- Carries a rope winch inside a cart and keeps its two upright plates in line, so that a shaft runs true between them.
- Datum: x from midway between two rails, y from the motor plate's middle, positive toward the bearing plate.
- Rails: 40 mm wide, along y at x = ±205.5, with slots for M8 nuts. Panels close the frame at x = ±225.5.
- Both plates are 20 mm thick, at y = 0 and y = 148. Each has M8 threads in its foot at x = -80, -25, 75, 118, and 6 mm dowels, standing out 10 mm, at x = -53 and 97. The dowels' distance varies by about 0.1 mm.
- Load: plates and spindle 8 kg; the motor's 33.6 kg hangs out past the motor plate, centred near y = -157. Rope forces close within the winch.
- 25 a year, indoors.

A flat plate across the two rails is the shortest path for the weight. I use 10 mm 6061. The dowels stand out 10 mm, so 10 mm holds them fully and they end flush underneath. Strength has room: all 410 N at mid-span gives 42 N m over about 2,700 mm³ through a row of holes, or 16 MPa.

The outline is laser-cut. The dowel holes are machined afterwards, because a laser edge isn't accurate enough to align a shaft.

For each plate, one dowel gets a round 6.04 mm hole and the other a slot 8 mm long in x. The slot keeps the plate square and absorbs the 0.1 mm scatter, which two round holes would not.

The deck measures 447 × 180 mm, 2 mm clear of the panels at each end. The overhanging motor tries to lift the far side, so the rail screws stand far apart, at y = 2 and 137. The outer pair then holds about 250 N.

The part in FreeCAD (millimetres):

```python
"""Deck. x is as in the brief, but y runs the other way, from another origin: y here = -78 - the brief's y. z = 0 is the underside, which lies on the rails."""

import FreeCAD as App
import Part
from FreeCAD import Vector

SIDES = (-1, 1)  # the rails at -x and +x
LEAD_IN = 0.3
SLIP = 0.04  # the hole that slides over a pressed dowel is reamed this much over size
CART_L = 451
PROFILE = 40
POST_X = (CART_L - PROFILE) / 2
DECK_T = 10
DECK_Y = (-240, -60)
DECK_SCREWS = [(s * POST_X, y) for s in SIDES for y in (-215, -80)]
WINCH_T = 20
WINCH_FEET = (-105, -50, 50, 93)
WINCH_DOWELS = (-78, 72)
DOWEL_D = 6
DOWEL_SLOT = 8
MOTOR_X = 25
MOTOR_Y = -68
WINCH_SPAN = 148  # motor flange to the bearing plate's inner face
CLEAR = {2.5: 2.9, 3: 3.4, 4: 4.5, 5: 5.5, 6: 6.6, 8: 9, 12: 13.5}


def sheet(x, y, thickness, holes=(), radius=3):
    """A flat panel with round holes, given as (diameter, places)."""
    panel = Part.makeBox(x[1] - x[0], y[1] - y[0], thickness, Vector(x[0], y[0], 0))
    corners = [e for e in panel.Edges if abs(e.CenterOfMass.z - thickness / 2) < 1e-4]
    panel = panel.makeFillet(radius, corners)
    tools = [Part.makeCylinder(d / 2, thickness, Vector(px, py, 0)) for d, places in holes for px, py in places]
    return panel.cut(tools) if tools else panel


def across(size):
    return -size / 2, size / 2


def slot(x, y, length, width, depth):
    """A slot along x, centred on (x, y), given by its overall length."""
    r = width / 2
    h = length / 2 - r
    a, b = Vector(x - h, y - r, 0), Vector(x + h, y - r, 0)
    c, d = Vector(x + h, y + r, 0), Vector(x - h, y + r, 0)
    wire = Part.Wire([
        Part.LineSegment(a, b).toShape(),
        Part.Arc(b, Vector(x + h + r, y, 0), c).toShape(),
        Part.LineSegment(c, d).toShape(),
        Part.Arc(d, Vector(x - h - r, y, 0), a).toShape(),
    ])
    return Part.Face(wire).extrude(Vector(0, 0, depth))


WINCH_PLATES_Y = (MOTOR_Y - WINCH_T / 2, MOTOR_Y - WINCH_SPAN - WINCH_T / 2)
FOOT_SCREWS = [(MOTOR_X + x, y) for y in WINCH_PLATES_Y for x in WINCH_FEET]
FOOT_DOWELS = [(MOTOR_X + x, y) for y in WINCH_PLATES_Y for x in WINCH_DOWELS]
DOWEL_HOLES, DOWEL_SLOTS = FOOT_DOWELS[::2], FOOT_DOWELS[1::2]

deck = sheet(across(CART_L - 4), DECK_Y, DECK_T, [(CLEAR[8], DECK_SCREWS + FOOT_SCREWS)], 5)
tools = [Part.makeCylinder((DOWEL_D + SLIP) / 2, DECK_T, Vector(x, y, 0)) for x, y in DOWEL_HOLES]
tools += [slot(x, y, DOWEL_SLOT, DOWEL_D + SLIP, DECK_T) for x, y in DOWEL_SLOTS]
deck = deck.cut(tools)

# the top rims of the dowel holes and slots
rims = [
    e for e in deck.Edges
    if abs(e.CenterOfMass.z - DECK_T) < 1e-4
    and any(e.CenterOfMass.distanceToPoint(Vector(x, y, DECK_T)) < DOWEL_SLOT for x, y in FOOT_DOWELS)
]
deck = deck.makeChamfer(LEAD_IN, rims)

result = deck
Part.show(result)
```
